- Draws a rotary table's spindle down through its bearing, so that the table sits on its land with about 300 N.
- Datum: lower face of the bearing's inner ring, z = 0, downwards negative.
- Inner ring: 17 mm bore, about 22.8 mm outside. Seal and outer ring must stay untouched.
- The spindle ends 0.5 mm above the datum and has an M6 thread up its centre.
- Screw: ISO 10642 M6 x 16, countersunk, turned from below to set the force.
- The head's underside is at z −4; the tilting head passes close over its base, so nothing may stand out below it.
- Turns with the table, by hand. Grease and some oil.
- One each, 2,000 a year.

This is a thick washer, and its faces do the work: the upper one must press only on the inner ring. At 22 mm across it covers the ring from its 17 mm bore outwards and stays inside the 22.8 mm limit, so it cannot drag on the seal.

It fills the 4 mm of depth. The countersink, 13.44 mm wide at 90° to suit the screw, goes 3.4 mm deep, so the screw's head lies flush and a short 6.6 mm hole remains above it. The upper face is flat right across. It bridges the 0.5 mm gap to the spindle's end, and that gap lets the screw keep pulling until the table seats.

300 N is a light load for it. Free-cutting steel, turned from bar in one holding and blackened, is enough. The lower rim has a 0.5 mm chamfer.

The part in OpenSCAD (millimetres):

```openscad
// Retainer.

$fn = 96;

EDGE = 0.5;
RETAINER_D = 22;
RETAINER_T = 4;
SINK_D = 13.44;  // seat for ISO 10642 M6
CLEAR = 6.6;  // ISO 273 medium

sink_depth = (SINK_D - CLEAR) / 2;  // 90 degree countersink

module retainer() {
    rotate_extrude()
        polygon([
            [CLEAR / 2, 0],
            [CLEAR / 2, -RETAINER_T + sink_depth],
            [SINK_D / 2, -RETAINER_T],
            [RETAINER_D / 2 - EDGE, -RETAINER_T],
            [RETAINER_D / 2, -RETAINER_T + EDGE],
            [RETAINER_D / 2, 0]
        ]);
}

retainer();
```
